The plunger turns a screw's rotation into the 20 mm stroke of a door lock rod. Datum: its axis, with y = 0 at the housing's front wall, negative y outward, plunger drawn in.

- The rod's hook, 6 x 5 mm, sits at y = -42 and takes 4 mm of thickness.
- A bellows mouth needs a groove 1.6 mm long at y = -16.5, with an 8 x 3.8 mm core.
- The front wall's opening is 9.9 x 9.3 mm; side ribs stand at x = ±11.1.
- The screw has four right-hand starts, lead 7.2, 5.6 over the crests, 3.8 at the root, and its tip at y = 2.
- Two rubber buffers, 5 mm thick with holes of 7.4 x 3.2 mm, are to be stretched on at y = 33, one each side. They stop the plunger with 220 N in all, after up to 4 mm of overrun.

The works are greased, at -40 to +80 °C. There is no unscrewing mould. We need 100,000 a year.

One piece has to slide, carry a thread and take knocks, so I choose acetal, moulded in two plates parted on the axis.

Without an unscrewing core, a closed nut can't be drawn. I use three half nuts, 4, 7 and 4 mm long, facing alternate sides. Each is formed through the open window opposite. Together they bear on about 25 mm², or 9 MPa at 220 N.

The stem is 9.6 x 9 mm, which leaves 0.15 mm a side in the opening. It is slotted to 1.8 mm walls, for even thickness and to admit the screw. A web closes the slot 4.25 mm ahead of the screw's tip, clear of it in the overrun.

Wings of 3.8 x 8 mm carry the buffers. With 110 N at 2.5 mm, each bends at about 14 MPa. Their tips run 0.15 mm from the side ribs and guide the rear end. The blade is 14 x 3.5 mm, with a 7 x 6.5 mm window for the hook; a second window and a small lug stand behind it.

The model, in FreeCAD:

```python
"""Plunger. Blade, collar, and a slotted stem with three half nuts and two wings."""

import FreeCAD as App
import Part
from FreeCAD import Vector
from math import cos, radians, sin, tan

DRAFT = 1
FINE_DRAFT = 0.5
GAP = 0.1
SLIDE_PLAY = 0.15
END_PLAY = 0.25
RIB_T = 1.3
FRONT_STOP_Y = 2.5
STROKE = 20
BLADE_W, BLADE_T, BLADE_TIP, BLADE_ROOT, TIP_R, BLADE_EDGE_R = 14, 3.5, -49.5, -18.3, 5.5, 0.7
WINDOWS, WINDOW_R = [(-42.2, 7, 6.5), (-24.2, 6.2, 5.2)], 1.2  # y, width, length
LUG_Y, LUG_W, LUG_L, LUG_H, LUG_R = -31.5, 5, 5.5, 2, 0.6
COLLAR_W, COLLAR_H, COLLAR_T = 10, 7, 1.2
GROOVE_Y, GROOVE_W, GROOVE_H, GROOVE_L = -16.5, 8, 3.8, 1.6  # takes the bellows
STEM_W, STEM_H, STEM_R, STEM_WALL, OVERRUN = 9.6, 9, 0.8, 1.8, 4  # OVERRUN is free past each stop
HALF_NUTS, NUT_T = [(-7.5, 4, -1), (-1.5, 7, 1), (4.5, 4, -1)], 3  # y from the wings, length, side: each lies open to a straight pull
WING_T, WING_H, WING_R, WING_EDGE_R = 3.8, 8, 1, 0.5  # their tips run on the side ribs, and guide the stem's rear end
BUFFER_L = 21
BUFFER_T = 5
BULGE = 1.3
THREAD_D, ROOT_D, LEAD, STARTS, FLANK, NUT_PLAY, THREAD_END = 5.6, 3.8, 7.2, 4, 30, 0.2, 2  # lead angle 26 degrees
GEAR_Y = 55.2
REAR_STOP_Y, WING_Y = FRONT_STOP_Y + STROKE + BUFFER_L, FRONT_STOP_Y + STROKE + BUFFER_L / 2
STEM_START, STEM_END = GROOVE_Y + GROOVE_L / 2, REAR_STOP_Y - OVERRUN
STEM_WEB_Y = THREAD_END - END_PLAY - OVERRUN - STEM_WALL  # the web stays clear of the screw's tip
SIDE_RIB_X = STEM_W / 2 + BUFFER_T + BULGE + RIB_T / 2
WING_X = SIDE_RIB_X - RIB_T / 2 - SLIDE_PLAY


def block(width, length, height, y, bottom):
    """A box centred on x = 0 and on the given y."""
    return Part.makeBox(width, length, height, Vector(-width / 2, y - length / 2, bottom))


def edges_along(shape, axis):
    """The straight edges that run parallel to an axis."""
    return [e for e in shape.Edges if abs(e.tangentAt(e.FirstParameter).dot(axis)) > 0.9999]


def drafted(width, length, y, start, end, angle=DRAFT):
    """A rectangle extruded from one height to another, narrowing on its way."""
    height = abs(end - start)
    inset = height * tan(radians(angle))
    w, l = width / 2, length / 2
    solid = Part.makeWedge(-w, 0, -l, inset - l, inset - w, w, height, l, l - inset, w - inset)
    turn = 90 if end > start else -90
    solid.Placement = App.Placement(Vector(0, y, start), App.Rotation(Vector(1, 0, 0), turn))
    return solid


def slot(width, height, y, length):
    """A bar with round sides, from y towards the blade's tip."""
    x, r = (width - height) / 2, height / 2
    a, b, c, d = Vector(-x, y, -r), Vector(x, y, -r), Vector(x, y, r), Vector(-x, y, r)
    outline = Part.Wire([
        Part.LineSegment(a, b).toShape(),
        Part.Arc(b, Vector(x + r, y, 0), c).toShape(),
        Part.LineSegment(c, d).toShape(),
        Part.Arc(d, Vector(-x - r, y, 0), a).toShape(),
    ])
    return Part.Face(outline).extrude(Vector(0, -length, 0))


def waisted(width, height, radius, length, angle=DRAFT):
    """A rectangle with draft both ways from its middle, extruded along y."""
    w, h = width / 2, height / 2
    edge = w - h * tan(radians(angle))
    points = [(w, 0), (edge, h), (-edge, h), (-w, 0), (-edge, -h), (edge, -h), (w, 0)]
    outline = Part.makePolygon([Vector(x, 0, z) for x, z in points])
    bar = Part.Face(outline).extrude(Vector(0, length, 0))
    corners = [e for e in edges_along(bar, Vector(0, 1, 0)) if abs(e.CenterOfMass.z) > h / 2]
    return bar.makeFillet(radius, corners)


def thread(start, end, play=0):
    """The right-hand trapezoidal thread, from the gear towards the blade; with play, it is the room in the nut."""
    root, mean, crest = ROOT_D / 2 + play, (ROOT_D + THREAD_D) / 4, THREAD_D / 2 + play

    def at(r, side, turn):
        half = LEAD / STARTS / 4 - GAP / 2 + 0.8 * play - (r - mean) * tan(radians(FLANK))
        angle = radians(turn + 360 * (start + side * half) / LEAD)
        return Vector(r * cos(angle), r * sin(angle), 0)

    pitch = 360 // STARTS
    arcs = []
    for turn in range(0, 360, pitch):
        arcs += [
            Part.Arc(at(root, -1, turn), at(mean, -1, turn), at(crest, -1, turn)),
            Part.Arc(at(crest, -1, turn), at(crest, 0, turn), at(crest, 1, turn)),
            Part.Arc(at(crest, 1, turn), at(mean, 1, turn), at(root, 1, turn)),
            Part.Arc(at(root, 1, turn), at(root, 0, turn + pitch / 2), at(root, -1, turn + pitch)),
        ]
    section = Part.Wire([arc.toShape() for arc in arcs])

    spine = Part.Wire([Part.makeLine(Vector(0, 0, 0), Vector(0, 0, end - start))])
    sweep = Part.BRepOffsetAPI.MakePipeShell(spine)
    sweep.setAuxiliarySpine(Part.makeHelix(LEAD, end - start, 1), True, 0)
    sweep.add(section)
    sweep.build()
    sweep.makeSolid()
    solid = sweep.shape()
    solid.Placement = App.Placement(Vector(0, GEAR_Y - start, 0), App.Rotation(Vector(1, 0, 0), 90))
    return solid


def nut_window(y, length, side):
    """What lies between the axis and one half nut, with the half nut itself."""
    return drafted(STEM_W - STEM_WALL, length, WING_Y + y, 0, side * STEM_H / 2)


blade_y = (BLADE_ROOT + BLADE_TIP) / 2
plunger = block(BLADE_W, BLADE_ROOT - BLADE_TIP, BLADE_T, blade_y, -BLADE_T / 2)
plunger = plunger.makeFillet(
    TIP_R, [e for e in edges_along(plunger, Vector(0, 0, 1)) if e.CenterOfMass.y < blade_y]
)
plunger = plunger.makeFillet(
    WINDOW_R, [e for e in edges_along(plunger, Vector(0, 0, 1)) if e.CenterOfMass.y > blade_y]
)
for y, width, length in WINDOWS:
    window = block(width, length, 2 * BLADE_T, y, -BLADE_T)
    plunger = plunger.cut(window.makeFillet(WINDOW_R, edges_along(window, Vector(0, 0, 1))))
plunger = plunger.makeFillet(BLADE_EDGE_R, [e for e in plunger.Edges if abs(e.CenterOfMass.z) > BLADE_T / 4])

lug = block(LUG_W, LUG_L, LUG_H, LUG_Y, BLADE_T / 2)
lug = lug.makeFillet(LUG_R, edges_along(lug, Vector(0, 0, 1)))
plunger = plunger.fuse(lug)
plunger = plunger.cut(drafted(LUG_W / 2, LUG_L / 2, LUG_Y, -BLADE_T / 2, BLADE_T / 2))  # core under the lug

for width, height, y, length in (
    (GROOVE_W, GROOVE_H, STEM_START, STEM_START - BLADE_ROOT + 1),
    (COLLAR_W, COLLAR_H, STEM_START - GROOVE_L, COLLAR_T),
):  # the bellows' mouth sits between collar and stem
    plunger = plunger.fuse(slot(width, height, y, length))

stem = waisted(STEM_W, STEM_H, STEM_R, STEM_END - STEM_START)
stem.translate(Vector(0, STEM_START, 0))
plunger = plunger.fuse(stem)
for start, end in (STEM_START + STEM_WALL, STEM_WEB_Y), (STEM_WEB_Y + STEM_WALL, REAR_STOP_Y):  # coring, and room for the screw
    for side in -1, 1:
        plunger = plunger.cut(
            drafted(STEM_W - 2 * STEM_WALL, end - start, (start + end) / 2, 0, side * STEM_H, -DRAFT)
        )

for y, length, side in HALF_NUTS:
    inner = block(STEM_W, 2 * length, STEM_H - 2 * NUT_T, WING_Y + y, NUT_T - STEM_H / 2)
    bar = nut_window(y, length, side).cut(inner)
    middle = GEAR_Y - WING_Y - y
    plunger = plunger.fuse(bar.cut(thread(middle - length, middle + length, NUT_PLAY)))

# wings for the buffers
wing = waisted(WING_T, WING_H, WING_R, WING_X - (STEM_W - STEM_WALL) / 2, FINE_DRAFT)
wing.Placement = App.Placement(
    Vector((STEM_W - STEM_WALL) / 2, WING_Y, 0), App.Rotation(Vector(0, 0, 1), -90)
)
tip = max(wing.Faces, key=lambda face: face.CenterOfMass.x)
wing = wing.makeFillet(WING_EDGE_R, tip.Edges)
plunger = plunger.fuse(wing).fuse(wing.mirror(Vector(0, 0, 0), Vector(1, 0, 0)))

result = plunger.removeSplitter()
Part.show(result)
```
